A microphone on a desktop robot's deck needs a cover that lets in speech from a seated pupil, about 33° above level in front. Take the middle of the cover's front foot as datum, rear +y: the microphone's stand is at y 23, 18.5 mm across and 20.3 mm high, on a foot 30 mm wide. The 2 mm deck offers two 3.2 mm holes at (±24, 15) and an M2.5 thread below it at (0, 43.7). A strip on the deck runs past at x 29.4, and a swinging foot comes back to y 4 at 25 mm height. The yearly need is 100.

The front is a flat pane that leans back at 57° from the deck. That turns its face 33° upward, toward the speaker, and keeps it about 12 mm behind the swinging foot at that height. To let the sound in, it has 96 holes of 1.6 mm, in 8 rows of 12 at 3 mm pitch, from 4 to 25 mm up the slope. Five such holes are too few for clear speech: their 10 mm² before some 19 cm³ of air resonate near 0.78 kHz, and at 3 kHz, where consonants lie, about 22 dB is lost. The 96 have 193 mm², which lifts the resonance √(193/10) = 4.4 times, to about 3.4 kHz, so 3 kHz is raised rather than lost.

Behind the pane the cover is a wedge of an ellipsoid, 29.2 mm in half width, so it clears the strip by 0.2 mm. It rises to 29 mm and clears the microphone's stand by 1.7 mm at the nearest place, on the rear slope. The wall is 1.6 mm, the pane 1.2 mm.

Two 3 mm pegs locate it. They are 1.8 mm long, so they stay within the deck's thickness. A lug behind the dome takes the single screw, where a driver reaches it from above.

This closed double curve is printed in tinted resin, with supports only on the side that faces the deck.

The model, in CadQuery:

```python
"""Microphone hood."""

import math
import cadquery as cq

PLATE = 2
CLEAR_M25 = 2.7
LEAD_IN = 0.3
POST_R, POST_ANGLES = 68, (6, 174, 58, 122, 270)  # standoffs under the deck
POSTS = [(POST_R * math.cos(math.radians(a)), POST_R * math.sin(math.radians(a))) for a in POST_ANGLES]
LUG_W = 6.4
LUG_T = 2
LENS_D = 7.4
HOOD_Y = 14
HOOD_RADII = (29.2, 40, 33)
HOOD_LEAN = 57
HOOD_WALL = 1.6
PANE = 1.2
HOOD_PEGS, HOOD_PEG_D = [(24, 15), (-24, 15)], 3
EYE_UP = 14
GAP = 0.2


def pane_plane(depth=0):
    """The hood's leaning front, or a plane behind it; its y runs up the slope and its z looks out."""
    lean = math.radians(HOOD_LEAN)
    normal = cq.Vector(0, -math.sin(lean), math.cos(lean))
    return cq.Plane(origin=normal * -depth, xDir=(1, 0, 0), normal=normal)


def dome(wall, pane):
    """A wedge of an ellipsoid between the deck and the pane, less a wall."""
    rx, ry, rz = (r - wall for r in HOOD_RADII)
    ball = cq.Workplane("XY").sphere(1).rotate((0, 0, 0), (0, 0, 1), -90).val()
    ellipsoid = ball.transformGeometry(cq.Matrix([[rx, 0, 0, 0], [0, ry, 0, 0], [0, 0, rz, 0]]))
    above_deck = cq.Workplane("XY").rect(200, 200).extrude(100)
    behind_pane = cq.Workplane(pane_plane(pane)).rect(200, 200).extrude(-100)
    return cq.Workplane(obj=ellipsoid).intersect(above_deck).intersect(behind_pane)


sound_holes = True

room = dome(HOOD_WALL, PANE).cut(
    cq.Workplane("XY").pushPoints(HOOD_PEGS).circle(HOOD_PEG_D / 2 + 1).extrude(PLATE, both=True)
)

# rear lug for its screw, and two pegs
lug = POSTS[2][1] - HOOD_Y
lug_plate = cq.Workplane("XY").center(0, lug - 3).slot2D(6 + LUG_W, LUG_W, 90).extrude(LUG_T)
screw_hole = cq.Workplane("XY").center(0, lug).circle((CLEAR_M25 + GAP) / 2).extrude(LUG_T)
pegs = (
    cq.Workplane("XY")
    .pushPoints(HOOD_PEGS)
    .circle(HOOD_PEG_D / 2)
    .extrude(-PLATE + GAP)
    .faces("<Z")
    .edges()
    .chamfer(LEAD_IN)
)
cover = dome(0, 0).union(lug_plate).cut(room).cut(screw_hole).union(pegs)

front = cq.Workplane(pane_plane())
if sound_holes:
    # rows from 4 to 25 mm up the slope; fewer holes muffle speech
    openings = front.center(0, 14.5).rarray(3, 3, 12, 8).circle(0.8).extrude(-PANE)
else:  # not used here: a like cover for a camera has one hole, for the lens
    openings = front.center(0, EYE_UP).circle(LENS_D / 2 + 0.5).extrude(-PANE)

result = cover.cut(openings)
```
